- Base plate of a tray that carries an air box and a sliding carriage on a museum bench.
- Datum: x from the tray's left end, y from its centreline, z up from the bench.
- Rims surround it: 6 mm thick at the ends, 3 mm along the sides, 900 × 320 overall. M3 × 10 screws enter each long side at z 3, x 14, 136, 286, 436, 586, 736, 886.
- Countersunk screws from below, flush: M4 at (12 and 140; 0, ±100) and (62 and 115, ±151); M6 at (278 and 708, ±80); M5 at (786, 0).
- M6 bench bolts from below at (235 and 665, ±64), reaching z 8.4. The carriage passes 6 mm above the plate.
- Air fitting G3/8 at (109, 11) and M5 fitting at (77, 78), both from below.
- Microphone, 6 across and 2.7 high, from below at (828, 0); it listens upward.
- The box pulls up with 730 N, shared by the ten M4 screws.
- 4 a year.

Almost all but the rims is fastened from below, so the plate must take flush heads, threads and edge screws in one thickness. Aluminium 6061-T6, 6 mm thick, does so. The M6 countersinks are 3.4 mm deep and leave 2.6 mm. The M3 threads in the edges leave 1.5 mm above and below. The G3/8 thread gets about 4.5 turns.

The outline is 888 × 314 mm, which leaves room for the rims. It is laser-cut; the holes are drilled in a jig, since nearly all need a thread or a countersink and the edge holes cannot be cut from above.

Each M4 box screw carries 730 / 10 = 73 N. The bench bolts screw into the plate itself and end 2.4 mm above it, clear of the carriage.

The microphone sits in a 6.1 mm pocket, 2.7 mm deep, and hears through a 3 mm port that a cone leads into.

CAD program (build123d, mm):

```python
"""Tray plate."""

from build123d import *

PITCH = {2: 0.4, 3: 0.5, 4: 0.7, 5: 0.8, 6: 1}
CLEAR = {3: 3.4, 4: 4.5, 5: 5.5, 6: 6.6, 8: 9}
SUNK_HEAD = 2.24
M3_THREAD = 8
G_3_8 = (16.662, 1.337)
PLAY = 0.1  # of the microphone in its pocket, on the diameter
TRAY_L, TRAY_W, TRAY_T = 900, 320, 6
RIM_T = 3
END_T = 6
RIM_SCREW_END = 14
RIM_SCREW_PITCH = 150
RIM_SCREWS = [RIM_SCREW_END] + [TRAY_L - RIM_SCREW_END - k * RIM_SCREW_PITCH for k in range(5, -1, -1)]
TRAY_BOLTS = [(x, y) for x in (235, 665) for y in (-64, 64)]  # under the carrier
INLET, TAPPING, MICROPHONE = (109, 11), (77, 78), (828, 0)
MIC_D, MIC_H, MIC_PORT = 6, 2.7, 3
WALL = 10
BOX_X = 7
BOX_W = 312
LIP_FACE = 145
WALL_Y = (BOX_W - WALL) / 2
SIDE_FEET = (55, 108)
END_FEET = (-100, 0, 100)
BOX_FEET = [(BOX_X + x, s * WALL_Y) for s in (-1, 1) for x in SIDE_FEET] + [(x, y) for x in (BOX_X + WALL / 2, LIP_FACE - WALL / 2) for y in END_FEET]
KNOB_X, KNOB_Y = (278, 708), 80
KNOBS = [(x, s * KNOB_Y) for x in KNOB_X for s in (-1, 1)]
FEED_POST_X = 786
DOWN = Rot(180, 0, 0)
FRONT = Rot(90, 0, 0)
BACK = Rot(-90, 0, 0)
UNDER = (Align.CENTER, Align.CENTER, Align.MAX)


def drilled(d, depth):
    """A blind hole, down from each location."""
    Cylinder(d / 2, depth, align=UNDER, mode=Mode.SUBTRACT)


def tapped(d, depth, pitch=None):
    """A blind thread with its core hole two pitches deeper."""
    pitch = pitch or PITCH[d]
    drilled(d, depth)
    drilled(core(d, pitch), depth + 2 * pitch)


def core(d, pitch):
    return round((d - pitch) * 20) / 20


def sunk(d, head=SUNK_HEAD):
    CounterSinkHole(CLEAR[d] / 2, head * d / 2, counter_sink_angle=90)


with BuildPart() as tray:
    with BuildSketch(), Locations((TRAY_L / 2, 0)):
        Rectangle(TRAY_L - 2 * END_T, TRAY_W - 2 * RIM_T)
    extrude(amount=TRAY_T)
    for places, d in ((TRAY_BOLTS, 6), ([INLET], G_3_8[0]), ([TAPPING], 5), ([MICROPHONE], MIC_PORT)):
        with Locations(*places):
            Hole(d / 2)
    with Locations(Pos(MICROPHONE) * DOWN):
        drilled(MIC_D + PLAY, MIC_H)
        with Locations((0, 0, -MIC_H)):
            Cone(0, (MIC_D + PLAY) / 2, 0.3 * (MIC_D + PLAY), align=UNDER, mode=Mode.SUBTRACT)
    with Locations(*[Pos(place) * DOWN for place in BOX_FEET]):
        sunk(4)
    with Locations(Pos(FEED_POST_X, 0) * DOWN):
        sunk(5)
    with Locations(*[Pos(place) * DOWN for place in KNOBS]):
        sunk(6)
    with Locations(*[Pos(x, s * (TRAY_W / 2 - RIM_T), TRAY_T / 2) * way for s, way in ((-1, FRONT), (1, BACK)) for x in RIM_SCREWS]):
        tapped(3, M3_THREAD)

result = tray.part
```
